On top of a robot's first joint a translucent ring glows to show the arm's state. This lid closes the joint above the ring and carries the lamps. z = 0 is the ring's upper edge, up is positive.
- Ring: Ø166.3 outside and Ø158.8 inside at z = 0. It is glued to the lid and must be centred by it.
- Three hexagonal pillars, 5.5 across flats with M3 threads, end at z = -11.4 on Ø78, at 60°, 180° and 300°. They hold the lid and pull everything below it onto a gasket.
- Lamp board: a ring Ø127 to Ø153, 1.6 thick, with its upper face at z = -3. It has three 2.2 x 6.5 tapping screws from below on Ø140, at 0°, 120° and 240°.
- The pillar screws are to be hidden under a 0.5 thick film.
- People may knock against it; no sharp edges.
- 500 a year.

With bosses, a lip and a rounded outside in one piece, this is a moulding. ABS takes knocks and glues well to the ring. The wall is 3 mm.

The top has a sunk, rounded square, 4 deep with a floor 104 across, where the film lies protected. Three wells go down from it to the pillars, with 2.5 mm of plastic under each screw head. The bosses reach 2 mm further and slip over the pillars, so the lid finds its place before the screws go in.

A lip reaches 3 mm down into the light ring with 0.3 of play and centres it. It also passes 1 mm outside the lamp board. Three small bosses hold that board, with Ø1.7 holes 5.6 deep for the tapping screws.

The model, in CadQuery:

```python
"""Lamp lid. Here z = 0 is the axis of the joint's side branch, so the light ring's upper edge lies at z = 142."""

import cadquery as cq

CLEARANCE = {2: 2.4, 2.5: 2.9, 3: 3.4, 4: 4.5, 5: 5.5, 6: 6.6}
SHOULDER_SEAM = dict(r=90)
BOARD_T = 1.6
ARM_BOARD = dict(pillars=39, pillar=12)
CAP_FLOOR = 2.5
CAP_PILOT = 2
CAP_WELL = 3.3
CAP_FILLET = 1.5
RING = dict(h=7)


class SHOULDER:
    """One size of joint; the levels of its stack follow from the sizes of its parts."""

    front, top, belly, crown, edge = -96, 147, 93, 85, 10
    dish, dish_slope, dish_depth = 57, 5, 4
    cap_wall, bulkhead_t, lead_room, plate_t = 3, 21, 8, 11
    gear_seat, stack_l, winding_l, brake_l = -48, 50, 6.5, 23
    bell_t, cap_pillar = 8, 20

    bulkhead = gear_seat + bulkhead_t
    stack = bulkhead + 2 + winding_l
    stack_end = stack + stack_l
    sleeve_end = stack_end + winding_l + lead_room
    brake = sleeve_end + plate_t
    motor_ring = brake + brake_l + 1
    encoder_plate = motor_ring + RING["h"] + 1
    bell_top = encoder_plate + bell_t
    board_z = bell_top + ARM_BOARD["pillar"]
    cap_seat = board_z + BOARD_T + cap_pillar


HALO = (132, 142)
LAMP_BOARD = dict(r=76.5, z=139, circle=70)


def revolved(points):
    """Body of revolution about the z axis from its corners (r, z)."""
    return cq.Workplane("XZ").polyline(points).close().revolve(360, (0, 0, 0), (0, 1, 0))


def skin(j, z):
    """Radius of the barrel, which is fullest at the branch."""
    end_r, end_z = (SHOULDER_SEAM["r"], j.front) if z < 0 else (j.crown, j.top - j.edge)
    return j.belly - (j.belly - end_r) * (z / end_z) ** 2


def skin_curve(j, z0, z1, inset=0):
    return [(skin(j, z) - inset, z) for z in (z0 + (z1 - z0) * k / 8 for k in range(9))]


def barrel(j, inset=0):
    return (
        cq.Workplane("XZ")
        .spline(skin_curve(j, j.front, j.top - j.edge, inset))
        .tangentArcPoint((j.crown - j.edge - 1, j.top - inset), relative=False)
        .lineTo(0, j.top - inset)
        .lineTo(0, j.front)
        .close()
        .revolve(360, (0, 0, 0), (0, 1, 0))
        .rotate((0, 0, 0), (0, 0, 1), 180)
    )


def dish_outline(j, grow):
    half = j.dish - j.dish_slope + grow
    return cq.Sketch().rect(2 * half, 2 * half).vertices().fillet(half - 0.3 * j.dish)


def dish(j, inset=0):
    """The sunk, rounded square in the end of a cap."""
    lower = dish_outline(j, 0.4 * inset)
    upper = dish_outline(j, 2 * j.dish_slope + 0.4 * inset)
    hollow = (
        cq.Workplane("XY", origin=(0, 0, j.top - j.dish_depth - inset))
        .placeSketch(lower, upper.moved(cq.Location(cq.Vector(0, 0, 2 * j.dish_depth))))
        .loft()
    )
    if not inset:
        hollow = hollow.faces("<Z").edges().fillet(CAP_FILLET)
    return hollow


def cap_shell(j, z):
    """The end of the barrel beyond z, with its dish and three sunk bosses that slip over the pillars."""
    floor, foot, roof = j.cap_seat + CAP_FLOOR, j.cap_seat - CAP_PILOT, j.top - j.dish_depth
    root = (CAP_WELL + 1.7, roof - j.cap_wall)
    boss = (
        revolved([(0, foot), (CAP_WELL + 1.5, foot), root, (root[0] + 0.9, root[1]), (root[0] + 0.9, roof - 1), (0, roof - 1)])
        .edges(cq.selectors.RadiusNthSelector(1))
        .fillet(0.8)
    )
    seat = [(CAP_WELL, j.cap_seat), (CAP_WELL + 0.1, foot + 0.4), (CAP_WELL + 0.9, foot - 0.4)]
    well = revolved([(0, roof + 0.2), (CAP_WELL + 0.1, roof + 0.2), (CAP_WELL - 0.1, floor), (CLEARANCE[3] / 2, floor), (CLEARANCE[3] / 2, j.cap_seat), *seat, (0, foot - 0.4)])

    room = barrel(j, j.cap_wall).cut(dish(j, j.cap_wall))
    ceiling = room.faces(">Z").val()
    room = room.newObject(ceiling.innerWires()[0].Edges()).fillet(CAP_FILLET)

    # the wall beyond the rim
    skirt = (
        cq.Workplane("XY", origin=(0, 0, z - 300))
        .box(400, 400, 300, centered=(True, True, False))
        .cut(cq.Workplane("XY", origin=(0, 0, roof - j.cap_wall - 0.5)).circle(1.1 * j.dish).extrude(10))
    )

    cap_screws = cq.Workplane("XY").polarArray(ARM_BOARD["pillars"], 60, 360, 3)
    return (
        barrel(j)
        .cut(dish(j))
        .cut(room)
        .cut(skirt)
        .union(cap_screws.eachpoint(lambda place: boss.val().moved(place)))
        .cut(cap_screws.eachpoint(lambda place: well.val().moved(place)))
    )


def make_lamp_lid():
    roof, lip, z = SHOULDER.top - SHOULDER.cap_wall, LAMP_BOARD["r"] + 1, LAMP_BOARD["z"]
    rim = revolved([(lip, z), (lip + 1.3, z), (lip + 1.6, HALO[1]), (lip + 2.5, HALO[1]), (lip + 2.5, roof), (lip - 0.1, roof + 0.5)])  # lip

    # bosses of the lamp board
    boss = cq.Solid.makeCone(2.4, 2.6, roof + 0.5 - z, pnt=cq.Vector(0, 0, z))
    bosses = cq.Workplane("XY").polarArray(LAMP_BOARD["circle"], 0, 360, 3).eachpoint(lambda place: boss.moved(place))
    lamp_screws = (
        cq.Workplane("XY", origin=(0, 0, z))
        .polarArray(LAMP_BOARD["circle"], 0, 360, 3)
        .circle(1.7 / 2)
        .extrude(5.6)
    )
    return cap_shell(SHOULDER, HALO[1]).union(rim).union(bosses).cut(lamp_screws)


result = make_lamp_lid()
```
